The rail-mounted switchgear of a machine cabinet, about 10 kg with its wiring, is assembled on a bench on one panel and then hung in the cabinet on four M6 spacers. Taking the middle rail's height as datum and the panel's centre line as zero, the spacers are 280 to either side, at heights -210 and 270. Three mounting rails lie at 180, 0 and -180 and three wiring ducts at 270, 90 and -90, each with M4 screws at -195 and 225 across; two upright ducts at -226 and 256 have theirs at -150 and 270. The room is 620 wide and 640 high, the panel must earth the rails, and 12 are needed a year. The panel's own earth is a 10 mm2 wire from the cabinet, whose M6 ring lies on the panel under the screw head of the lower left spacer.

The panel carries a modest load but must conduct, because the rails find their earth through their screws. I leave it bare and cut it from 3 mm aluminium 5052 by laser, with the pilot holes in the same cut.

At 580 x 520 mm it reaches 10 mm past the spacers at the sides and 20 above and below, and stays inside the room. The corners have a 5 mm radius, kinder to hands and cables when the loaded panel is lifted in.

Sixteen holes are tapped M4 for rails and ducts. Three millimetres is a little over four threads, enough for screws that carry about 10 kg between them, and no nuts are needed behind, where nobody can reach once it hangs. The four spacer holes are 6.6, which leaves room to line the panel up.

The part in build123d (millimetres):

```python
"""Mounting plate."""

from build123d import *

RIGHT = (1, 0, 0)
BACK = (0, 1, 0)
UP = (0, 0, 1)
DOWN = (0, 0, -1)
SIDES = (-1, 1)
CUT = Mode.SUBTRACT


def corners(u, v):
    return [(-u, -v), (u, -v), (-u, v), (u, v)]


CLEAR = {3: 3.4, 4: 4.5, 5: 5.5, 6: 6.6, 8: 9, 10: 11, 12: 13}
PLATE_W = 580
PLATE_H = 520
PLATE_V = 30
PLATE_T = 3
PLATE_SCREWS = [(u, PLATE_V + v) for u, v in corners(280, 240)]
DIN_U = 15
DIN_HOLE = 210
DIN_V = (180, 0, -180)
TRUNK_V = (270, 90, -90)
TRUNK_U = (-226, 256)
RISER_V = 60
DIN_SCREWS = [(DIN_U + s * DIN_HOLE, v) for v in DIN_V for s in SIDES]
TRUNK_SCREWS = [(DIN_U + s * DIN_HOLE, v) for v in TRUNK_V for s in SIDES] + [(u, RISER_V + s * DIN_HOLE) for u in TRUNK_U for s in SIDES]


def at(origin, z=UP, x=None):
    return Location(Plane(origin=origin, z_dir=z, x_dir=x or (BACK if abs(Vector(z).X) > 0.999 else RIGHT if abs(Vector(z).X) < 1e-9 else UP)))


def pegs(d, starts, way, length, mode=Mode.ADD):
    with Locations(*[at(p, way) for p in starts]):
        Cylinder(d / 2, length, align=(Align.CENTER, Align.CENTER, Align.MIN), mode=mode)


def drill(d, starts, way, depth):
    pegs(d, starts, way, depth, CUT)


def outline(points, plane=Plane.XY):
    """A closed sketch through (u, v), or (u, v, radius) for a round corner."""
    with BuildSketch(plane) as sketch:
        Polygon(*[p[:2] for p in points], align=None)
        for u, v, r in [p for p in points if len(p) == 3 and p[2]]:
            fillet(sketch.vertices().sort_by_distance((u, v, 0))[0], r)
    return sketch.sketch


def oblong(w, h, r=0, u=0, v=0):
    return [(u - w / 2, v - h / 2, r), (u + w / 2, v - h / 2, r), (u + w / 2, v + h / 2, r), (u - w / 2, v + h / 2, r)]


def slab(points, start, end, plane=Plane.XY, mode=Mode.ADD):
    extrude(outline(points, plane.offset(start)), amount=end - start, dir=plane.z_dir, mode=mode)


with BuildPart() as plate:
    slab(oblong(PLATE_W, PLATE_H, 5, v=PLATE_V), -PLATE_T, 0)
    drill(CLEAR[6], PLATE_SCREWS, DOWN, PLATE_T)
    drill(4, DIN_SCREWS + TRUNK_SCREWS, DOWN, PLATE_T)

result = plate.part
```
